A sprung plunger locks the rotation of a pane on our glazing robot. I need the sleeve that guides it and lets the user park it unlocked.

The sleeve stands on a steel disc 15 mm thick; take its top face as datum. Below the disc, after a 2 mm gap, turns a ring with index holes. The plunger is 20 mm in diameter up to 6 mm above the datum, then 10 mm, and enters the ring by 13 mm. Its spring is 13.2 mm outside and must be held between 6 and 40 mm. On top the plunger carries a head of 32 mm, whose underside is a right-angled wedge with a 2 mm ridge, 46 mm above the datum when locked. A quarter turn of the head must lift the plunger 14 mm and keep it there.

A 600 kg pane held 50 mm off centre loads the plunger sideways with 3 kN. It must be replaceable on site. 120 a year.

The head is a wedge, so the sleeve's end gets a matching V, 15 mm deep. Turning the head drives the wedge up the V until its ridge rests on the small flats at the rim, 60 mm above the disc. That is 14 mm of lift, which leaves the tip 1 mm clear of the ring.

The 20 mm bore runs from the disc's underside to 21 mm above it. This guides the plunger to within 2 mm of the ring, so the 3 kN acts mostly in shear. Above it, a 14 mm bore holds the spring and ends in a shoulder at 40 mm; a 10.2 mm hole passes the stem.

An M27 x 1.5 thread in the disc holds the sleeve and lets it be changed without welding. Outside it is 32 mm, like the head. If it were round all over, a spanner could neither tighten nor free it, and turning the head could work it loose. So it has two flats, 27 mm across, from 22 to 36 mm above the disc, where they leave 6.5 mm of wall; the thread is set with medium-strength thread-locking compound, which a spanner can still break.

Everything but the V and the flats is round, so it is turned from C45 bar and step-drilled from below. The V and the flats are milled, and the sleeve zinc plated.

The part in build123d (millimetres):

```python
"""Turn sleeve."""

import math
from functools import cache
from build123d import *

RELIEF = 3
TONGUE_T = 20
DISC_T = 15
DISC_GAP = 2
PLUNGER_D = 32
PLUNGER_PIN = 20
PLUNGER_THREAD = 27
PLUNGER_LIFT = 14
PLUNGER_RIDGE = 2
PLUNGER_FLATS = (27, 14, 24)  # spanner size, height of the flats, their start below the head's ridge: beside the spring, where the wall is thick
PLUNGERS = {"Swivel": (85, TONGUE_T, 1), "Turn": (46, DISC_T, DISC_GAP)}  # height of the head's ridge, plate that holds the sleeve, gap to the index holes
SPRING_FITTED = 34
SPRING_SEAT = 6


def outline(corners):
    """A face in XY through corners (x, y) or (x, y, radius)."""
    points, ends, edges = [Vector(c[0], c[1]) for c in corners], [], []
    for i, (p, corner) in enumerate(zip(points, corners)):
        a, b = (points[i - 1] - p).normalized(), (points[(i + 1) % len(points)] - p).normalized()
        r, half = corner[2] if len(corner) > 2 else 0, math.radians(a.get_angle(b)) / 2
        ends.append((p + a * (r / math.tan(half)), p + (a + b).normalized() * (r / math.sin(half) - r), p + b * (r / math.tan(half))) if r else (p, p, p))
    for (start, middle, end), following in zip(ends, ends[1:] + ends[:1]):
        if (start - end).length > 1e-6:
            edges.append(Edge.make_three_point_arc(start, middle, end))
        if (end - following[0]).length > 1e-6:
            edges.append(Edge.make_line(end, following[0]))
    face = Face(Wire(edges))
    return face if face.normal_at().Z > 0 else -face


def turned(profile, less=()):
    """A round piece on Z from its profile (diameter, z), less its cross holes."""
    with BuildPart() as part:
        with BuildSketch(Plane.XZ):
            add(outline([(p[0] / 2, *p[1:]) for p in profile]))
        revolve(axis=Axis.Z)
        for hole in less:
            add(hole, mode=Mode.SUBTRACT)
    return part.part


def unit(solids, less=()):
    """Solids joined into one, less the cuts."""
    with BuildPart() as part:
        add(solids)
        if less:
            add(list(less), mode=Mode.SUBTRACT)
    return part.part


def vee(apex):
    """All that lies inside a right-angled V along X."""
    return extrude(Plane.YZ * outline([(0, apex), (40, apex + 40), (-40, apex + 40)]), amount=40, both=True, mode=Mode.PRIVATE)


def spanner_flats(low):
    """All that lies outside two flats along X, from that height up."""
    half, high = PLUNGER_FLATS[0] / 2, low + PLUNGER_FLATS[1]
    return [extrude(Plane.YZ * outline([(a, low), (b, low), (b, high), (a, high)]), amount=40, both=True, mode=Mode.PRIVATE) for a, b in ((-40, -half), (half, 40))]


def sleeve_blank(name):
    length, wall, _ = PLUNGERS[name]
    seat, top = length - SPRING_SEAT, length + PLUNGER_LIFT
    step = seat - SPRING_FITTED + PLUNGER_LIFT + 1
    return turned([(PLUNGER_PIN, -wall), (PLUNGER_THREAD - 2, -wall), (PLUNGER_THREAD, 1 - wall), (PLUNGER_THREAD, -RELIEF), (PLUNGER_THREAD - 2.2, -RELIEF), (PLUNGER_THREAD - 2.2, 0), (PLUNGER_D, 0),
                   (PLUNGER_D, top), (10.2, top), (10.2, seat), (14, seat), (14, step), (PLUNGER_PIN, step)])


def plunger_sleeve(name):
    """The head's wedge climbs out of the V in its end, and rests on the flats beside it."""
    ridge = PLUNGERS[name][0]
    return unit([sleeve_blank(name)], [vee(ridge - PLUNGER_RIDGE / 2), *spanner_flats(ridge - PLUNGER_FLATS[2])])


@cache
def make_turn_sleeve():
    return plunger_sleeve("Turn")


result = make_turn_sleeve()
```
